The output member of a model servo turns 180°, delivers 1.18 N·m at stall and takes a 46 N side pull from its horn; 50,000 are made a year. From the lower bearing's underside, two 6 x 10 x 2.5 mm ball bearings start at 0 and 10.8 mm, and the horn needs a standard 25-tooth, 5.9 mm spline from 15.8 to 19.2 mm with an M3 screw from above. A 12-tooth pinion, module 0.4, 20°, +0.35 shift, drives it at 9.4 mm centres from 2.8 to 6.8 mm, with a larger wheel directly above; a potentiometer's plastic tab, 1.5 x 3.5 mm, rises to 3.5 mm from a shoulder at −0.1, and fixed stops 95° either side of mid-travel begin 5.1 mm from the axis and 6.9 mm up.

Gear, spline, stop and sensor drive must stay in step, so they are one piece. Metal injection moulding gives all these shapes at once, which 50,000 a year justifies. The M3 thread is tapped, the wheel case-hardened, and both journals ground in one holding.

The centres give 2 x 9.4 / 0.4 − 12 = 35 teeth. Their 3.7 mm face carries 1.18 / 0.007 = 169 N and stops 0.3 mm below the neighbouring wheel.

Shoulders of 6.9 mm touch only the bearings' inner rings. The lower journal ends 0.3 mm inside its bearing and 0.4 mm above the potentiometer's shoulder, so the shaft never rests on the sensor. Four ribs in the slot bite 0.04 mm into the tab and remove play. A lug 1.6 mm thick reaches 6.1 mm from the axis, and its web joins shaft and wheel to take the stop load.

The model, in FreeCAD:

```python
"""Output gear. Wheel, shaft and spline in one; its origin is the middle of the wheel's lower face, 2.8 above the lower bearing's underside.
Names in _z are heights above the servo's underside, which lies 14.8 below that of the bearing."""

import FreeCAD as App
import Part
from FreeCAD import Vector
from math import acos, asin, cos, degrees, pi, radians, sin, tan

draft_angle = 0.6
lead_in = 0.3


class Gear:
    def __init__(self, module, teeth, shift, tip_d):
        self.module, self.teeth, self.shift, self.tip_d = module, teeth, shift, tip_d


wheels = {
    1: Gear(0.3, 32, -0.45, 9.95),
    2: Gear(0.3, 32, -0.3, 10.0),
    3: Gear(0.3, 32, -0.45, 9.95),
    4: Gear(0.3, 34, -0.4, 10.55),
    5: Gear(0.4, 35, -0.35, 14.5),  # on the output
}
pressure_angle, backlash = 20, 0.015  # the backlash comes off every tooth
wheel_z = {1: (23.9, 24.8), 2: (25.4, 26.4), 3: (23.9, 25.1), 4: (21.6, 23.6), 5: (17.6, 21.3)}
shoulder_d = 6.9
bearing_bore, bearing_d, bearing_w, upper_bearing_z = 6, 10, 2.5, 25.6  # MR106, open
lower_bearing_z = 14.8  # the lower bearing's underside; it sits under the wheel
journal_end_z = 15.1  # the shaft ends inside that bearing, clear of the potentiometer's shoulder
root_fillet = 0.1
spline_teeth, spline_d, spline_root_d = 25, 5.9, 5.3  # the standard 25T servo spline
spline_z, spline_run_out, spline_chamfer = (30.5, 34.0), 0.9, 0.4
seat_top_z = 28.6
horn_screw_d = 3
horn_thread_l = 5
horn_core_d = 2.5
horn_core_l = 7.5
stop_r = 6.1
stop_t = 1.6
stop_h = 3.9
pot_tab_t = 1.5
pot_slot_l, pot_slot_w, pot_slot_top_z = 3.9, 1.6, 22.5
pot_rib_r, pot_rib_pitch, pot_rib_bite = 0.5, 2.1, 0.04  # four ribs in the slot bite into the plastic tab, so it has no play
UP = Vector(0, 0, 1)


def polar(length, angle):
    return Vector(length * cos(radians(angle)), length * sin(radians(angle)), 0)


def root_d(gear):
    return gear.module * (gear.teeth - 2.5 + 2 * gear.shift)


def toothed(gear):
    """The outline of an involute gear, with one tooth on +X. Its root corners are rounded"""
    pressure = radians(pressure_angle)
    pitch_r, tip_r, root_r = gear.module * gear.teeth / 2, gear.tip_d / 2, root_d(gear) / 2
    base_r = pitch_r * cos(pressure)
    thick = gear.module * (pi / 2 + 2 * gear.shift * tan(pressure)) - backlash
    fillet_r = root_r + root_fillet  # where the fillets have their centres
    fillet_turn = degrees(asin(root_fillet / fillet_r))

    def flank(r, side, tooth, turn=0.0):
        roll = acos(min(base_r / r, 1))
        half = thick / (2 * pitch_r) + tan(pressure) - pressure - tan(roll) + roll
        return polar(r, tooth * 360 / gear.teeth + side * (degrees(half) + turn))

    edges = []
    for k in range(gear.teeth):
        sides = []
        for side in (-1, 1):
            centre = flank(fillet_r, side, k, fillet_turn)
            low = flank(root_r, side, k, fillet_turn)
            high = flank(fillet_r * cos(radians(fillet_turn)), side, k)
            middle = centre + ((low + high) * 0.5 - centre).normalize() * root_fillet
            sides.append([Part.Arc(low, middle, high).toShape(),
                          Part.LineSegment(high, flank(base_r, side, k)).toShape(),
                          Part.Arc(*(flank(r, side, k) for r in (base_r, (base_r + tip_r) / 2, tip_r))).toShape()])
        tip = Part.Arc(flank(tip_r, -1, k), polar(tip_r, k * 360 / gear.teeth), flank(tip_r, 1, k)).toShape()
        root = Part.Arc(flank(root_r, 1, k, fillet_turn), polar(root_r, (k + 0.5) * 360 / gear.teeth),
                        flank(root_r, -1, k + 1, fillet_turn)).toShape()
        edges += sides[0] + [tip] + sides[1][::-1] + [root]
    return Part.Face(Part.Wire(edges))


def serrated(play=0.0):
    """The outline of the 25T spline, with one tooth on +X."""
    step, land = 360 / spline_teeth, 1.0
    tip, root = spline_d / 2 + play, spline_root_d / 2 + play
    corners = []
    for k in range(spline_teeth):
        corners += [polar(r, k * step + angle) for r, angle in ((tip, -land), (tip, land), (root, step / 2 - land), (root, step / 2 + land))]
    return Part.Face(Part.makePolygon(corners + corners[:1]))


def rounded(length, width, radius, z):
    """The outline of a rectangle with round corners, centred on the axis at height z"""
    x, y = length / 2 - radius, width / 2 - radius
    arcs = [Part.makeCircle(radius, Vector(cx, cy, z), UP, angle, angle + 90)
            for cx, cy, angle in ((x, y, 0), (-x, y, 90), (-x, -y, 180), (x, -y, 270))]
    edges = []
    for arc, following in zip(arcs, arcs[1:] + arcs[:1]):
        edges += [arc, Part.LineSegment(arc.valueAt(arc.LastParameter), following.valueAt(following.FirstParameter)).toShape()]
    return Part.Wire(edges)


foot, journal = wheel_z[5][0], bearing_bore / 2
width, shoulder, seat, full, top = (z - foot for z in (wheel_z[5][1], upper_bearing_z, seat_top_z, *spline_z))
end, lower_shoulder = journal_end_z - foot, lower_bearing_z + bearing_w - foot

wheel = toothed(wheels[5]).extrude(UP * width)
profile = [(0, end), (journal - lead_in, end), (journal, end + lead_in), (journal, lower_shoulder), (shoulder_d / 2, lower_shoulder),
           (shoulder_d / 2, 0), (shoulder_d / 2 + lead_in, width), (shoulder_d / 2, width + lead_in), (shoulder_d / 2, shoulder),
           (journal, shoulder), (journal, seat - lead_in), (spline_d / 2, seat),
           (spline_d / 2, top - spline_chamfer), (spline_d / 2 - spline_chamfer, top), (0, top)]
points = [Vector(x, 0, z) for x, z in profile]
shaft = Part.Face(Part.makePolygon(points + points[:1])).revolve(Vector(0, 0, 0), UP, 360)
gear = wheel.fuse(shaft).removeSplitter()

# spline grooves, running out below
run_out = Vector(0, 0, full - spline_run_out)
grooves = Part.makeCylinder(bearing_d / 2, top, run_out)
grooves = grooves.cut(serrated(0.01).translated(run_out).extrude(UP * top))
grooves = grooves.cut(Part.makeCone(spline_d / 2 + 0.05, spline_root_d / 2 - 0.05, spline_run_out, run_out))
gear = gear.cut(grooves)

# stop lug, a web from the shaft to the rim
inset = stop_h * tan(radians(draft_angle))
points = [Vector(0, y, z) for y, z in ((-stop_t / 2, width), (stop_t / 2, width),
                                       (stop_t / 2 - inset, width + stop_h), (inset - stop_t / 2, width + stop_h))]
web = Part.Face(Part.makePolygon(points + points[:1])).extrude(Vector(stop_r + 1, 0, 0))
rim = Part.makeCone(stop_r, stop_r - inset, stop_h, Vector(0, 0, width)).rotated(Vector(0, 0, 0), UP, 180)  # seam away from the lug
gear = gear.fuse(web.common(rim)).removeSplitter()

# ribbed slot for the potentiometer's tab
pot_slot_h = pot_slot_top_z - journal_end_z
slot = Part.Face(rounded(pot_slot_l, pot_slot_w, 0.3, end)).extrude(UP * pot_slot_h)
rib_y = pot_tab_t / 2 + pot_rib_r - pot_rib_bite
for x in (-pot_rib_pitch / 2, pot_rib_pitch / 2):
    for y in (-rib_y, rib_y):
        slot = slot.cut(Part.makeCylinder(pot_rib_r, pot_slot_h, Vector(x, y, end)))
gear = gear.cut(slot)

# its lead-in
inset = 0.5 * tan(radians(30))
mouth = rounded(pot_slot_l + lead_in, pot_slot_w + lead_in, 0.5, end)
throat = rounded(pot_slot_l + lead_in - 2 * inset, pot_slot_w + lead_in - 2 * inset, 0.5 - inset, end + 0.5)
gear = gear.cut(Part.makeLoft([mouth, throat], True, True))

# M3 for the horn screw
gear = gear.cut(Part.makeCylinder(horn_screw_d / 2, horn_thread_l, Vector(0, 0, top - horn_thread_l)))
gear = gear.cut(Part.makeCylinder(horn_core_d / 2, horn_core_l, Vector(0, 0, top - horn_core_l)))
gear = gear.cut(Part.makeCone(horn_core_d / 2, horn_screw_d / 2 + 0.1, 0.35, Vector(0, 0, top - 0.35)))

result = gear
Part.show(result)
```
